- A magnetic switch in a gripper's slot must return to the same place after it is changed. This part marks that place.
- Datum: the slot's axis, 2.1 mm below the housing's face.
- Slot: round, 4.2 across, with a mouth 3.2 wide, in anodised aluminium. It is open at its lower end, so the part slides in from there.
- It must lock anywhere along the slot, be set from the face with a small key, and not stand out of the face.
- The switch is pushed against it by hand; no other load.
- It must not disturb the switch's magnetic field.
- 4,000 a year.

The stop is a keyhole-shaped slider: a round of 4.0 with a neck 3.0 wide, which leaves 0.1 all round in the slot. It is 5.4 long.

An M2 set screw runs through it toward the slot's floor. Tightened, it lifts the slider 0.16 until the round jams under the mouth's lips. The neck ends 1.8 above the axis, so even when lifted it stays 0.14 below the face.

A steel slider could disturb the switch, and so small a thread would creep in plastic. Zinc avoids both. The M2 x 4 set screw is still plain steel, 1.7 from the switch's end; it must be changed to stainless A2, which is hardly magnetic. Die casting gives the profile in one shot, parted on the round's axis; then the part is tumbled and painted, and the hole is drilled and tapped last, as paint would clog so small a thread.

The part in CadQuery (millimetres):

```python
"""Sensor stop. Origin: on the C-slot's axis, which lies along Y. The thread is cut after casting."""

import cadquery as cq

C_SLOT_D = 4.2
C_MOUTH = 3.2
STOP_LENGTH = 5.4
STOP_PLAY = 0.1
STOP_TOP = 1.8
STOP_THREAD = 2
thread = True

stop = (
    cq.Workplane("XZ")
    .circle(C_SLOT_D / 2 - STOP_PLAY)
    .extrude(STOP_LENGTH / 2, both=True)
    .union(
        cq.Workplane("XY").box(
            C_MOUTH - 2 * STOP_PLAY, STOP_LENGTH, STOP_TOP, centered=(True, True, False)
        )
    )
)
if thread:
    stop = stop.cut(
        cq.Workplane("XY").circle(STOP_THREAD / 2).extrude(C_SLOT_D, both=True)
    )

result = stop
```
